A table stand carries two hand-led arms. This part joins one arm's first servo to the post. Datum: x outward from the post's middle, z up from the servo's shaft, which lies along x.

- Post face at x = 15, with slots for M5 nuts at y = ±15. Two 5 mm pins stand 5 mm out of it at y = 0, z = 10 and 80.
- Servo case: x = 41 to 73, 24.7 mm wide, tail up to z = 35.1; pads 12 mm wide stand 1.5 mm proud on both x faces. It enters from the outer end.
- A cap slides over from outside, with 2 mm tapping screws at x = 58.5, z = 50.5 on both sides. A tray above has 2 mm tapping screws at x = 59, y = ±9.
- A yoke cheek of 12 mm radius turns about the shaft at x = 30 to 38.
- Two flat leads with 9 x 4 mm plugs reach the servo's inner face, one from above, one from the side.
- Load: 110 N down at x = 132.5.
- Indoors; 200 a year.

The load tries to peel the part off the post: 110 N x 117.5 mm / 82 mm / 2 = 79 N on each upper screw. That is small, but PLA creeps, so the screws aren't trusted with the height. The lower pin sits in a round 5.2 mm hole and sets it. The upper pin sits in an upright slot, 6.2 mm long, and only keeps the part square. If the flange slips, the lower pin alone carries the load, at 110 / (5 x 3.9) = 5.6 MPa.

The flange is 11 mm thick. Recesses for 15 mm washers leave 5 mm of plastic under them and spread the clamp force.

It is filament printed with the flange on the bed, so the servo pocket and the flange's bolt holes stand upright. The pocket is 25.1 mm wide, 0.2 mm free a side. The block starts at z = 18.5, above the turning cheek. A 9 x 18 mm shaft takes the first lead, and an opening in the side the second; both print without support. The opening's roof slopes at 45 degrees; the shaft's is bevelled at both edges, with an 11 mm bridge between.

The part in FreeCAD (millimetres):

```python
"""Shoulder mount."""

import FreeCAD as App
import Part
from FreeCAD import Vector

J1_X = 57
POST_W = 30
SLOT_Y = 15
SERVO_TAIL = 35.1
SERVO_W = 24.7
SERVO_FACE = 16
PAD_W = 12
PAD_H = 1.5
PAD_END = 33
FIT = 0.2
LEAD_IN = 0.6
M2_PILOT = 1.6
FLANGE_T, FLANGE_W, FLANGE_LOW, FLANGE_TOP, FLANGE_BEVEL = 11, 48, -2, 90, 4
FLANGE_BOLT_Z, FLANGE_SEAT, M5_CLEAR = (10, 80), 5, 5.5
WASHER_D = 15
PIN_HOLE_D, PIN_HOLE_DEPTH, PIN_SLOT = 5.2, 6, 6.2  # the lower pin sets the height; the upper one, in a slot, keeps the mount square
BLOCK_W, BLOCK_TOP, BLOCK_KNEE, BLOCK_NECK, BLOCK_NECK_W, BLOCK_LOW = 42, 62, 39, 28, 33, 18.5
LEAD_WAY_X, LEAD_WAY = 32.5, (9, 18)
LEAD_EXIT_TOP, LEAD_EXIT_END = 27.5, 40.5  # the second lead leaves through the block's side, above the swing of the yoke
HOLDER_TOP = 66.5
HOLDER_SCREW_X = 58.5
HOLDER_SCREW_Z = 50.5
HOLDER_SEAT = 22.4
HOLDER_BORE = 11
TRAY_X = 59
TRAY_SCREW_Y, TRAY_SEAT = 9, 1.4
FLANGE_X = POST_W / 2 + FLANGE_T

HOLDER_SCREWS = [(Vector(HOLDER_SCREW_X, s * HOLDER_SEAT, HOLDER_SCREW_Z), Vector(0, s, 0)) for s in (-1, 1)]
TRAY_AT = Vector(TRAY_X, 0, HOLDER_TOP)
TRAY_SCREWS = [Vector(0, s * TRAY_SCREW_Y, TRAY_SEAT) for s in (-1, 1)]
FLANGE_BOLTS = [Vector(POST_W / 2 + FLANGE_SEAT, y, z) for z in FLANGE_BOLT_Z for y in (-SLOT_Y, SLOT_Y)]


def span(x, y, z):
    """A block between two limits on each axis."""
    return Part.makeBox(*(abs(b - a) for a, b in (x, y, z)), Vector(min(x), min(y), min(z)))


def both(size):
    return -size / 2, size / 2


def mirrored(*half):
    """An outline that is symmetric about its second axis, from its right half."""
    return [*half, *((-u, v) for u, v in reversed(half))]


def prism(points, direction):
    """A closed outline, extruded."""
    return Part.Face(Part.makePolygon([*points, points[0]])).extrude(direction)


def edges_at(shape, x):
    """The edges that lie in an end face across x."""
    return [e for e in shape.Edges if abs(e.CenterOfMass.x - x) < 1e-4]


def screw_way(clear, head, floor, reach):
    """Clearance hole below z = 0 and room for the head above it."""
    hole = Part.makeCylinder(clear / 2, floor, Vector(0, 0, -floor))
    return hole.fuse(Part.makeCylinder(head / 2, reach))


def block_outline(gap=0):
    """The block's section across x. A gap widens it for the cap, which rests on the block's top and so has its clearance at the sides and below."""
    return mirrored((BLOCK_NECK_W / 2 + gap, BLOCK_LOW - 2 * gap), (BLOCK_NECK_W / 2 + gap, BLOCK_NECK - 2 * gap),
                    (BLOCK_W / 2 + gap, BLOCK_KNEE - 2 * gap), (BLOCK_W / 2 + gap, BLOCK_TOP))


def pin_slot(x, z):
    """The upper pin's slot, upright, from its mouth at x."""
    r = PIN_HOLE_D / 2
    c = (PIN_SLOT - PIN_HOLE_D) / 2
    a, b = Vector(x, r, z - c), Vector(x, r, z + c)
    d, e = Vector(x, -r, z + c), Vector(x, -r, z - c)
    outline = Part.Wire([
        Part.LineSegment(a, b).toShape(),
        Part.Arc(b, Vector(x, 0, z + c + r), d).toShape(),
        Part.LineSegment(d, e).toShape(),
        Part.Arc(e, Vector(x, 0, z - c - r), a).toShape(),
    ])
    return Part.Face(outline).extrude(Vector(PIN_HOLE_DEPTH, 0, 0))


def make_shoulder_mount():
    end = J1_X + SERVO_FACE
    bevel = FLANGE_BEVEL / 2
    flange = mirrored((FLANGE_W / 2 - bevel, FLANGE_LOW), (FLANGE_W / 2, FLANGE_LOW + bevel),
                      (FLANGE_W / 2, FLANGE_TOP - bevel), (FLANGE_W / 2 - bevel, FLANGE_TOP))
    mount = prism([Vector(POST_W / 2, y, z) for y, z in flange], Vector(FLANGE_T, 0, 0))
    mount = mount.makeChamfer(LEAD_IN, edges_at(mount, FLANGE_X))
    block = prism([Vector(FLANGE_X, y, z) for y, z in block_outline()], Vector(end - FLANGE_X, 0, 0))
    mount = mount.fuse(block).removeSplitter()

    # The J1 servo's tail enters from the end
    mount = mount.cut(span((J1_X - SERVO_FACE, end), both(SERVO_W + 2 * FIT), (0, SERVO_TAIL + FIT)))
    mount = mount.makeChamfer(LEAD_IN, edges_at(mount, end))
    mount = mount.cut(span((J1_X - SERVO_FACE - PAD_H - FIT, end), both(PAD_W + 4 * FIT), (0, PAD_END + 1)))

    # way for the first lead; bevels cut its roof to an 11 mm bridge, to print without support
    near, far = LEAD_WAY_X - LEAD_WAY[0] / 2, LEAD_WAY_X + LEAD_WAY[0] / 2
    side = LEAD_WAY[1] / 2
    way = [(near, -side), (far - 3.5, -side), (far, -side + 3.5), (far, side - 3.5), (far - 3.5, side), (near, side)]
    mount = mount.cut(prism([Vector(x, y, 0) for x, y in way], Vector(0, 0, BLOCK_TOP)))

    knee = LEAD_EXIT_END - (LEAD_EXIT_TOP - BLOCK_LOW)
    lead_exit = [(FLANGE_X, BLOCK_LOW), (LEAD_EXIT_END, BLOCK_LOW), (knee, LEAD_EXIT_TOP), (FLANGE_X, LEAD_EXIT_TOP)]
    mount = mount.cut(prism([Vector(x, -side, z) for x, z in lead_exit], Vector(0, BLOCK_W, 0)))

    mount = mount.cut(Part.makeCylinder(HOLDER_BORE / 2, 2 * SERVO_FACE, Vector(end, 0, HOLDER_SCREW_Z), Vector(-1, 0, 0)))

    for at in FLANGE_BOLTS:
        bolt = screw_way(M5_CLEAR, WASHER_D + 2 * FIT, FLANGE_SEAT, FLANGE_T - FLANGE_SEAT)
        bolt.Placement = App.Placement(at, App.Rotation(Vector(0, 1, 0), 90))
        mount = mount.cut(bolt)

    mount = mount.cut(Part.makeCylinder(PIN_HOLE_D / 2, PIN_HOLE_DEPTH, Vector(POST_W / 2, 0, FLANGE_BOLT_Z[0]), Vector(1, 0, 0)))
    mount = mount.cut(pin_slot(POST_W / 2, FLANGE_BOLT_Z[1]))
    mount = mount.makeChamfer(LEAD_IN, [e for e in edges_at(mount, POST_W / 2) if abs(e.CenterOfMass.y) < PIN_HOLE_D
                                        and FLANGE_LOW + 1 < e.CenterOfMass.z < FLANGE_TOP - 1])

    for at, out in HOLDER_SCREWS:
        mount = mount.cut(Part.makeCylinder(M2_PILOT / 2, 8, at, out * -1))
    for at in TRAY_SCREWS:
        mount = mount.cut(Part.makeCylinder(M2_PILOT / 2, 12, TRAY_AT + at, Vector(0, 0, -1)))
    return mount


result = make_shoulder_mount()
Part.show(result)
```
